A prosthetic middle finger ends in a segment that bends at one joint under a soft skin. Design the rigid inside of that segment.

Datum: the joint's axis; x toward the tip, z out of the finger's back.
- The joint is a 2.5 mm pin, fixed in the inner segment. That segment has a slot 8.5 mm wide, which runs back to 9 mm behind the pin, and its nose is rounded to a 5 mm radius about the pin. Behind the nose its palm side is bevelled, on a line from the pin's axis to a point 17.5 mm back and 9 mm below.
- The segment bends toward the palm from 30 to 120 degrees.
- A steel link, 1.5 mm thick, bends it by pulling on a 2.5 mm pin, 8 mm long, at x 4.3, z -2.6.
- The skin is a silicone sleeve with a bore of 15.0 x 14.4 mm near the joint, 13.2 x 11.4 mm near the tip, closed at x 43.4. It must sit tight without glue.
- Fingertip load 27 N; link 380 N in use, 810 N in a rare overload.
- 300 a year.

I print the core solid in PA12: it is small enough that hollowing would save little, and it has to carry a pin close to its joint.

Its outside follows the sleeve's bore but is 0.3 mm larger all round, and it ends 43.7 mm from the joint. The stretched silicone grips it without glue.

At the joint the core narrows to a tongue 8 mm wide, which leaves 0.25 mm on each side in the slot. The body behind it is cut back to a 5.4 mm radius, clear of the 5 mm nose, and bevelled on the palm side for the full bend. A 1.8 mm slot from below lets the link in.

The joint's hole is reamed to 2.55 mm and turns; the link's pin is pressed into 2.45 mm. That pin bears on 6.2 x 2.5 mm of nylon: 25 MPa in use, but 52 MPa in the overload, about the limit of the material and so to be tested.

The model, in FreeCAD:

```python
"""Middle finger core."""

import math

import FreeCAD as App
import Part
from FreeCAD import Vector

PIN, PIN_BORE = 2.5, 2.55  # pivot dowels, and the holes that turn on them
TIGHT = 0.05
FINGERS = {"Index": (30, 44, 25, 42, 1), "Middle": (10, 44, 24, 45, 1), "Ring": (-10, 41, 23.5, 42, 1), "Little": (-30, 36, 21, 35, 0.94)}
FINGER_W = 18.2
FINGER_H = 17.6
FINGER_FULL = 2.6
SLEEVE_WALL = 1.6
STRETCH = 0.3
TIP_SHAPE = [(0, 1, 1), (0.3, 0.95, 0.97), (0.6, 0.85, 0.91), (0.8, 0.87, 0.93), (1, 0.83, 0.9)]  # share of the length, of the height, of the width
CURL = (4.3, -2.6)
LINK_SLOT = 2
CORE_TONGUE = 8
CURL_EAR = 3.4


def swung(point, degrees):
    """A point (x, z) of a finger, flexed toward the palm."""
    c, s = math.cos(math.radians(degrees)), math.sin(math.radians(degrees))
    return point[0] * c + point[1] * s, point[1] * c - point[0] * s


def polar(radius, degrees):
    return radius * math.cos(math.radians(degrees)), radius * math.sin(math.radians(degrees))


def cross_rod(d, at, half):
    """A cylinder along Y through (x, z)."""
    return Part.makeCylinder(d / 2, 2 * half, Vector(at[0], -half, at[1]), Vector(0, 1, 0))


def side_plate(points, half):
    """An outline of (x, z) points, extruded both ways along Y."""
    corners = [Vector(x, -half, z) for x, z in points]
    outline = Part.makePolygon(corners + corners[:1])
    return Part.Face(outline).extrude(Vector(0, 2 * half, 0))


def between(rows, places):
    """The rows at these values of their first column, on curves that never overshoot the given ones."""
    rates = [[(v - u) / (b[0] - a[0]) for u, v in zip(a, b)] for a, b in zip(rows, rows[1:])]
    slopes = [rates[0], *([2 * p * q / (p + q) if p * q > 0 else 0 for p, q in zip(a, b)] for a, b in zip(rates, rates[1:])), rates[-1]]
    out = []
    for place in places:
        k = min(max(sum(row[0] <= place for row in rows) - 1, 0), len(rows) - 2)
        h = rows[k + 1][0] - rows[k][0]
        t = (place - rows[k][0]) / h
        out.append([(1 + 2 * t) * (1 - t) ** 2 * a + t * (1 - t) ** 2 * h * p + t * t * (3 - 2 * t) * b + t * t * (t - 1) * h * q
                    for a, b, p, q in zip(rows[k], rows[k + 1], slopes[k], slopes[k + 1])])
    return out


def bezier_face(poles):
    surface = Part.BezierSurface()
    surface.increase(3, 3)
    for i, row in enumerate(poles, 1):
        for j, pole in enumerate(row, 1):
            surface.setPole(i, j, pole)
    return surface.toShape()


def bezier_edge(poles):
    curve = Part.BezierCurve()
    curve.setPoles(poles)
    return curve.toShape()


def patches(bands):
    """Each band is a few rings of control points, and has four Bezier patches round it."""
    return [bezier_face([(ring + ring)[k:k + 4] for ring in band]) for band in bands for k in (0, 3, 6, 9)]


def patched(bands):
    ends = [Part.Face(Part.Wire([bezier_edge((ring + ring)[k:k + 4]) for k in (0, 3, 6, 9)])) for ring in (bands[0][0], bands[-1][-1])]
    return Part.makeSolid(Part.Shell(patches(bands) + ends))


def smooth_bands(rings):
    """Bands that run through these rings without a crease."""
    gaps = [sum((q - p).Length for p, q in zip(a, b)) for a, b in zip(rings, rings[1:])]
    rates = [[(q - p) * (1 / gap) for p, q in zip(a, b)] for a, b, gap in zip(rings, rings[1:], gaps)]
    slopes = [rates[0], *([(p * h + q * g) * (1 / (g + h)) for p, q in zip(a, b)] for a, b, g, h in zip(rates, rates[1:], gaps, gaps[1:])), rates[-1]]
    return [[rings[k], [p + v * (gap / 3) for p, v in zip(rings[k], slopes[k])], [p - v * (gap / 3) for p, v in zip(rings[k + 1], slopes[k + 1])], rings[k + 1]] for k, gap in enumerate(gaps)]


def bent_ring(x, z, lean, height, width, fullness=FINGER_FULL):
    """Control points of a section of a finger or thumb, square to a line that leans up by so many degrees."""
    up, corner = Vector(-math.sin(math.radians(lean)), 0, math.cos(math.radians(lean))), 2 ** (-1 / fullness)
    reach = (1 - corner) / 0.75
    side = [(corner, -corner), (corner + reach, reach - corner), (corner + reach, corner - reach)]
    return [Vector(x, u * width, z) + up * (v * height) for turn in range(4) for u, v in (swung(point, -90 * turn) for point in side)]


def digit(rows):
    return patched(smooth_bands([bent_ring(*row) for row in rows]))


def domed(row, depth):
    """Rows that close a finger or thumb beyond its last one."""
    x, z, lean, height, width = row
    return [(x + dx, z + dz, lean, height * size, width * size) for size, rise in (polar(1, a) for a in (22, 46, 68, 82)) for dx, dz in [polar(depth * rise, lean)]]


def tip_rows(length, girth, wall):
    """The outer segment, from the middle joint."""
    dome = 8 * girth
    rows = [(t * (length - dome), (1 - h) * 2.5, 0, FINGER_H / 2 * girth * h - wall, FINGER_W / 2 * girth * w - wall) for t, h, w in between(TIP_SHAPE, (0, 0.1, 0.22, 0.4, 0.6, 0.8, 1))]
    return rows + domed(rows[-1], dome - wall)


name = "Middle"

*_, length, girth = FINGERS[name]
core = digit(tip_rows(length, girth, SLEEVE_WALL - STRETCH))
core = core.cut(side_plate([(-1, 9), (3, 9), (1.5, 0), (0, 0), (17.5, -9), (-1, -9)], 10))
core = core.cut(cross_rod(2 * 5.4, (0, 0), 10))

tongue = side_plate([(0, 4), (0, -3), (6, -5), (11, -3.5), (11, 4)], CORE_TONGUE / 2)
tongue = tongue.multiFuse([
    cross_rod(2 * 4, (0, 0), CORE_TONGUE / 2),
    cross_rod(2 * CURL_EAR, CURL, CORE_TONGUE / 2),
]).removeSplitter()
core = core.fuse(tongue).removeSplitter()

core = core.cut(side_plate([(-5, 2.5), (7.2, 2.5), (7.2, -9), (-5, -9)], LINK_SLOT / 2 - 0.1))
core = core.cut(cross_rod(PIN_BORE, (0, 0), 10))
core = core.cut(cross_rod(PIN - TIGHT, CURL, 10))

result = core.removeSplitter()
Part.show(result)
```
